- Carries three or four fingers on one half of a pair of sewing scissors, and stops the blades when they shut and when they are wide open.
- Datum: pivot axis, mid-thickness of its own blade, tip toward +x; mm.
- Blade: 2.3 thick. Its buried end has corners at (−36.5, 5.5), (−41.5, 20), (−49.5, 27.5), (−52, 25), (−41, 10.5), (−54, −0.5) and (−40, −0.5), and a 3.5 hole at (−40, 4.5).
- Stop: the other blade's straight back, at z 1.15 to 3.45, must halt on the line from (−5.5, 9.5) to (−37, −8), against 12.75 Nm. Wide open, at 96°, the same blade's back halts on the handle's nose, near (−11, 13).
- Soft lining, 2 thick at mid-height, thicker above and below that, and 0.7 at its edges, round a clear opening 69 × 22 from (−54, 14) to (−120, −4). It is one piece with a forefinger pad at x −17 to −38, y 10 to 22, flush with the shank's outer edge.
- The closed thumb loop reaches up to (−76, −12), (−86, −12.6), (−96, −15) and (−106, −21).
- Fingers press with 150 N toward −y at (−85, −4).
- 300,000 a year.

A long, thin loop under 150 N needs a stiff plastic, so this is PP-GF30, moulded round the steel. The melt fills the 3.5 mm hole and closes round both prongs, which anchors the blade without fasteners.

The shank is 8.4 mm thick, so 3.05 mm covers each face of the steel. A band of the same thickness runs round the loop, with rims raised to 14 mm. Inside, a rib at mid-height stiffens the loop and keys the lining. The outer flanks are widest at mid-thickness, so the mould opens without slides.

A groove 4.5 mm wide on the underside links the lining's room with the pad's recess, so both can be one piece; 2.05 mm of plastic remains over the steel there.

The stop is a lug, 4 × 6 mm and 2.7 mm high, on a lever of about 29 mm from the pivot. There 12.75 Nm becomes some 440 N, which pushes the lug back against the shank.

The model, in FreeCAD:

```python
"""Finger handle."""

import math
import FreeCAD as App
import Part
from FreeCAD import Vector

BLADE_L, BLADE_T = 108, 2.3
BELLY, TIP, BELLY_R = (61, 6), (BLADE_L, 0.6), 500  # the convex cutting edge; closed, the tips have crossed by twice their y
EDGE_STOCK = 0.3
THUMB_HIP, THUMB_NECK = (-5.5, 9.5), (-37, -8)  # ends of the straight that meets the stop lug
FINGER_TANG = [(-36.5, 5.5, 10), (-41.5, 20, 5), (-49.5, 27.5, 1.5), (-52, 25, 1.5),
               (-41, 10.5, 14), (-54, -0.5, 1.3), (-40, -0.5, 3)]  # hooked
FINGER_BLANK = [(-21.5, -10.7, 8), (58, -8, 400), (88, -7.7, 10), (BLADE_L, -1.2, 1), (BLADE_L, TIP[1] + EDGE_STOCK, 0.6),
                (BELLY[0], BELLY[1] + EDGE_STOCK, BELLY_R), (-9.5, 10, 20), *FINGER_TANG]
TANG_HOLE_D = 3.5
FINGER_TANG_HOLE = (-40, 4.5)
LOOP_H, SHANK_H = 7, 4.2  # half thicknesses
RIB_COVER = 2  # liner over the rib that stiffens the finger loop and keys the liner
FINGER_LOOP = [(-56, 25.5, 2.5), (-72, 29.5, 2), (-90.5, 27, 2), (-107.5, 19, 1.7), (-121.5, 6.5, 2), (-125.5, -5.5, 1.7), (-121.5, -14, 1.5),
               (-113.5, -16.5, 2), (-104, -13, 1.7), (-89.5, -5.5, 1.5), (-71, -1, 1.5), (-56.5, 0.5, 1.5), (-49, 6, 5.5), (-48.5, 16, 5.5)]
FINGER_HOLE = [(-59, 21.5), (-72, 25.5), (-90, 22.5), (-106.5, 14), (-117.5, 4), (-120.5, -4.5), (-117.5, -10),
               (-112, -11), (-105, -7.5), (-92, -1.2), (-73, 4.3), (-61, 6.5), (-55.5, 9), (-54, 14.5)]
RIM_ROUND, RIM_ROOT_R, LEDGE, BAND_ROUND = 1, 0.3, 2.5, 1  # the underside mirrors the top
SHANK_OUTER = [(-11.5, 14.5, 0.8), (-19.5, 15, 2), (-29, 15.7, 3), (-41, 23.5, 2)]
SHANK_INNER = [(-53, -3, 0.6), (-38, -3, 0.6), (-35, -2, 0.7), (-11, 12.5, 0.8)]
PAD = [(-20, 20, 0.3), (-31, 24, 0.3), (-38.5, 22, 0.3), (-38.5, 16, 2.5), (-34, 11, 4.5), (-26.5, 9.5, 4), (-20, 11, 3), (-17, 15, 0.3)]
CHANNEL, CHANNEL_DEPTH, CHANNEL_DRAFT = (-42, 13, 16, 4.5, 12), 1, 3  # x, y, length, width, turn: links liner and pad underneath
LUG_AT, LUG_W, LUG_L, LUG_H, LUG_R, LUG_DRAFT = 28.5, 4, 6, 2.7, 0.4, 1  # LUG_AT: from the thumb blade's hip
SQUARISH = [(0, 0), (0.01, 0.05), (0.04, 0.2), (0.09, 0.45), (0.18, 0.68), (0.37, 0.86), (0.65, 0.95), (1, 1)]
RIBBED = [(0, 0), (0.04, 0.24), (0.92, 0.27), (1, 1)]
CORED = [(0, 0), (0.1, 0.5), (0.35, 0.65), (0.95, 0.7), (1, 1)]


def ring(rows, gaps, z):
    """The points of closed rows at height z, moved outward by one gap, or each by its own."""
    points = [Vector(x, y, z) for x, y, *_ in rows]
    gaps = gaps if isinstance(gaps, list) else [gaps] * len(rows)
    return [point + (after - before).cross(Vector(0, 0, 1)).normalize() * gap
            for before, point, after, gap in zip(points[-1:] + points, points, points[1:] + points, gaps)]


def spline(points, **options):
    curve = Part.BSplineCurve()
    curve.interpolate(Points=points, **options)
    return curve.toShape()


def closed(points):
    return Part.Wire([spline(points, PeriodicFlag=True, Parameters=[float(i) for i in range(len(points) + 1)])])


def nosed(points):
    """A smooth outline with a straight nose between its last two points, and rounded corners."""
    side = spline(points[:-2], Parameters=[float(i) for i in range(len(points) - 2)])
    nose = Part.LineSegment(points[-2], points[-1]).toShape()
    along = (points[-1] - points[-2]).normalize()
    inner = spline([points[-3], points[-2]], InitialTangent=side.tangentAt(side.LastParameter), FinalTangent=along)
    outer = spline([points[-1], points[0]], InitialTangent=along, FinalTangent=side.tangentAt(side.FirstParameter))
    return Part.Wire([side, inner, nose, outer])


def sections(waist, face, flank, outline=closed):
    return [outline([w + Vector((f - w).x * across, (f - w).y * across, (f - w).z * up) for w, f in zip(waist, face)])
            for across, up in flank]


def lofted(waist, faces, flank, ruled=False, outline=closed):
    """A solid lofted both ways from its waist to two flat faces."""
    skin = []
    for face in faces:
        half = Part.makeLoft(sections(waist, face, flank, outline), True, ruled, False, 8)
        skin += [f for f in half.Faces if abs(f.CenterOfMass.z) > 1e-3]  # all but the cut at the waist
    sewn = Part.Compound(skin)
    sewn.sewShape()
    return Part.Solid(sewn.Shells[0])


def drafted_block(length, width, height, draft):
    """A block centred on the origin, standing on the XY plane, with its four sides leaning inward."""
    x, y = length / 2, width / 2
    inset = height * math.tan(math.radians(draft))
    block = Part.makeWedge(-x, 0, -y, -y + inset, -x + inset, x, height, y, y - inset, x - inset)
    return block.rotated(Vector(0, 0, 0), Vector(1, 0, 0), 90)


def finger_seat():
    """Waist, faces and flank of the room that the finger liner is moulded into."""
    return ring(FINGER_HOLE, RIB_COVER, 0), [ring(FINGER_LOOP, 0, z) for z in (LOOP_H, -LOOP_H)], RIBBED, True


def pad_seat():
    """The same for the recess that the pad fills."""
    return ring(PAD, [-row[2] for row in PAD], 0), [ring(PAD, 0, z) for z in (SHANK_H, -SHANK_H)], CORED, True


def feed_channel():
    """The groove across the underside of rim and shank, through which one shot fills both liner and pad."""
    x, y, length, width, turn = CHANNEL
    groove = drafted_block(length, width, LOOP_H - SHANK_H + CHANNEL_DEPTH, CHANNEL_DRAFT)
    return groove.rotated(Vector(0, 0, 0), Vector(0, 0, 1), turn).translated(Vector(x, y, -LOOP_H))


def finger_outside():
    """The finger handle before it is hollowed: shank and band, raised rims, stop lug."""
    round_loop = ring(FINGER_LOOP, [row[2] + LEDGE for row in FINGER_LOOP], 0)[:-3]
    band = [*SHANK_OUTER, *[(p.x, p.y, BAND_ROUND) for p in round_loop], *SHANK_INNER]
    along_stop = (Vector(*THUMB_HIP) - Vector(*THUMB_NECK)).normalize()

    lug = drafted_block(LUG_W, LUG_L, LUG_H, LUG_DRAFT)
    lug = lug.makeFillet(LUG_R, [edge for edge in lug.Edges if edge.BoundBox.ZMax > LUG_H / 2])
    lug = lug.translated(Vector(0, LUG_L / 2, 0))
    lug = lug.rotated(Vector(0, 0, 0), Vector(0, 0, 1), math.degrees(math.atan2(along_stop.y, along_stop.x)))
    lug = lug.translated(Vector(*THUMB_HIP, BLADE_T / 2) - along_stop * LUG_AT)

    shank = lofted(ring(band, 0, 0), [ring(band, [-row[2] for row in band], z) for z in (SHANK_H, -SHANK_H)],
                   SQUARISH, outline=nosed)
    rims = lofted(ring(FINGER_LOOP, [row[2] + RIM_ROUND for row in FINGER_LOOP], 0),
                  [ring(FINGER_LOOP, [row[2] for row in FINGER_LOOP], z) for z in (LOOP_H, -LOOP_H)], SQUARISH)
    outside = lug.fuse(shank).fuse(rims)

    roots = [edge for face in outside.Faces if isinstance(face.Surface, Part.Plane)
             for root in face.Wires if not root.isSame(face.OuterWire) for edge in root.Edges]
    return outside.makeFillet(RIM_ROOT_R, roots)


def make_finger_blade():
    """The finger blade's blank with its tang hole."""
    corners = [Vector(x, y, -BLADE_T / 2) for x, y, _ in FINGER_BLANK]
    arcs = []
    for before, corner, after, row in zip(corners[-1:] + corners, corners, corners[1:] + corners, FINGER_BLANK):
        back, ahead, radius = (before - corner).normalize(), (after - corner).normalize(), row[2]
        half = back.getAngle(ahead) / 2
        reach = radius / math.tan(half)
        middle = corner + (back + ahead).normalize() * (radius / math.sin(half) - radius)
        arcs.append((corner + back * reach, middle, corner + ahead * reach))

    outline = []
    last = arcs[-1][2]
    for start, middle, end in arcs:
        outline += [Part.LineSegment(last, start).toShape(), Part.Arc(start, middle, end).toShape()]
        last = end
    blank = Part.Face(Part.Wire(outline)).extrude(Vector(0, 0, BLADE_T))  # drawn flat, without its bow
    return blank.cut(Part.makeCylinder(TANG_HOLE_D / 2, BLADE_T, Vector(*FINGER_TANG_HOLE, -BLADE_T / 2)))


handle = finger_outside().cut(make_finger_blade()).removeSplitter()
hollows = [lofted(*finger_seat()), lofted(*pad_seat()), feed_channel()]

result = handle.cut(hollows)
Part.show(result)
```
